- Holds the motor end of a horizontal lead screw on a bench-top router and takes its thrust.
- Datum: screw axis, 26 mm above the bench, and the bracket's front face.
- Bearing 608 (22 x 7 mm), its front 4.5 mm inside the rear of the wall. The proud part centres a motor spacer 42.3 mm square and 45 mm long, held by four M3 x 60 screws on a 31 mm square.
- Front face: a 10 mm rubber buffer 17.5 mm above the axis; one switch holder, on the side away from the rail, with 2.9 mm tapping screws 29 mm out, 5 mm below and 15 mm above the axis.
- Thrust 170 N at most, either way.
- Must slide about 10 mm each way along the screw for squaring, on 5 mm bench screws.
- A moving foot passes over at 50 mm above the bench; a rail lies 52 mm to one side of the axis.
- Indoors, wood dust. 20 a year.

The foot overhead sets the height: the wall stops at 49 mm, 1 mm below it, and still backs the whole buffer. The wall is 11 mm thick, so a bearing seat 4.5 mm deep leaves 6.5 mm to take thrust toward the front. The other way, the motor screws hold the bearing through the spacer.

Two 10 mm cheeks, 50 mm long, carry the thrust down to the bench. They stand 50 mm apart, so the spacer fits between them with almost 4 mm each side. There is no floor between them: the spacer's underside is only 4.9 mm above the bench, and a 10 mm base would foul it. The base lies outside the cheeks, 100 mm over all, with slots 26 mm long.

The switch holes are on both sides, so one bracket serves left and right, and the cheeks back them. It is printed in PETG standing on its wall, so the cheeks grow upward without support. The seat is then bored 0.08 mm under the bearing.

The model, in build123d:

```python
"""Rear bracket. The bench is z = 0, so the screw axis lies at z = 26; the front face is y = 0."""

from build123d import *

CLEAR = {2: 2.4, 3: 3.4, 4: 4.5, 5: 5.5, 6: 6.6}  # clearance holes
TAPPING_PILOT = {2.2: 1.7, 2.9: 2.3}
LEAD_IN = 0.5
BENCH_HOLE = 5.5  # for the 5 mm screws that hold the machine down
BEARING_D = 22
BEARING_SEAT = 4.5  # the rest of the bearing stands out and centres the motor spacer
PRESS = 0.08
BEARING_PASS = 14
MOTOR_HOLES = 31
Y_SCREW_Z = 26
NUT_BLOCK_W = 46
BRACKET_H, BRACKET_T, WALL_STEP = 49, 10, 0.5  # the wall stands a little proud of the cheeks
CHEEK_L, CHEEK_FLAT, CHEEK_TOE = 50, 10, 34
REAR_WALL = 11
REAR_BASE_W = 100
REAR_GAP = 50
BRACKET_SLOT = 26
SWITCH_PRESSED = 14.3  # from the switch's holes to the moving face that presses its roller: it trips at 14.8 and bottoms at 14
HOLDER_HOLES = 20
HOLDER_SWITCH = 8.3
HOLDER_X, HOLDER_Z = NUT_BLOCK_W / 2 + SWITCH_PRESSED - HOLDER_SWITCH, 31  # on both sides of the rear bracket, so that one serves left and right
RIGHT = (1, 0, 0)
REAR = (0, 1, 0)
FRONT = (0, -1, 0)
UP = (0, 0, 1)
SIDES = (1, -1)  # right, then left


def place(origin, z=UP, x=None):
    """A place at origin, with its own z and x along the given directions."""
    return Plane(origin, x_dir=x or (REAR if abs(z[0]) > 0.99 else RIGHT), z_dir=z).location


def grid(dx, dy, x=0, y=0):
    """The corners of a rectangle about (x, y)."""
    return [(x + i * dx / 2, y + j * dy / 2) for i in (-1, 1) for j in (-1, 1)]


def seat(d, depth):
    """The room of a round seat with its lead-in, down from z = 0."""
    with BuildPart(mode=Mode.PRIVATE) as room:
        with BuildSketch(Plane.XZ):
            Polygon((0, 0), (0, -depth), (d / 2, -depth), (d / 2, -LEAD_IN), (d / 2 + LEAD_IN, 0), align=None)
        revolve(axis=Axis.Z)
    return room.part


def bracket(wall, gap):
    """Wall and cheeks of a screw bracket. The front face lies on y = 0, the cheeks at +y."""
    with BuildPart() as part:
        Box(gap + 2 * (BRACKET_T + WALL_STEP), wall, BRACKET_H, align=(Align.CENTER, Align.MIN, Align.MIN))
        with BuildSketch(*[Plane.YZ.offset(s * (gap + BRACKET_T) / 2) for s in SIDES]):
            Polygon((wall, 0), (wall + CHEEK_L, 0), (wall + CHEEK_L, CHEEK_TOE), (wall + CHEEK_FLAT, BRACKET_H), (wall, BRACKET_H), align=None)
        extrude(amount=BRACKET_T / 2, both=True)
    return part.part


def bench_slots(wall, gap):
    """Slots beside the cheeks: the bracket slides on them along the screw, for squaring."""
    with BuildSketch() as slots:
        with Locations(*[(s * (gap / 2 + BRACKET_T + BENCH_HOLE), wall + CHEEK_L / 2) for s in SIDES]):
            SlotOverall(BRACKET_SLOT, BENCH_HOLE, rotation=90)
    return slots.sketch


with BuildPart() as part:
    add(bracket(REAR_WALL, REAR_GAP))
    with GridLocations((REAR_BASE_W + REAR_GAP) / 2, 0, 2, 1):
        Box((REAR_BASE_W - REAR_GAP) / 2, REAR_WALL + CHEEK_L, BRACKET_T, align=(Align.CENTER, Align.MIN, Align.MIN))
    extrude(bench_slots(REAR_WALL, REAR_GAP), amount=BRACKET_T, mode=Mode.SUBTRACT)
    with Locations(place((0, REAR_WALL, Y_SCREW_Z), REAR)):
        add(seat(BEARING_D - PRESS, BEARING_SEAT), mode=Mode.SUBTRACT)
        Hole(BEARING_PASS / 2, REAR_WALL)
        with GridLocations(MOTOR_HOLES, MOTOR_HOLES, 2, 2):
            Hole(CLEAR[3] / 2, REAR_WALL)
    with Locations(*[place((x, 0, z), FRONT) for x, z in grid(2 * HOLDER_X, HOLDER_HOLES, 0, HOLDER_Z)]):
        Hole(TAPPING_PILOT[2.9] / 2, REAR_WALL)

result = part.part
```
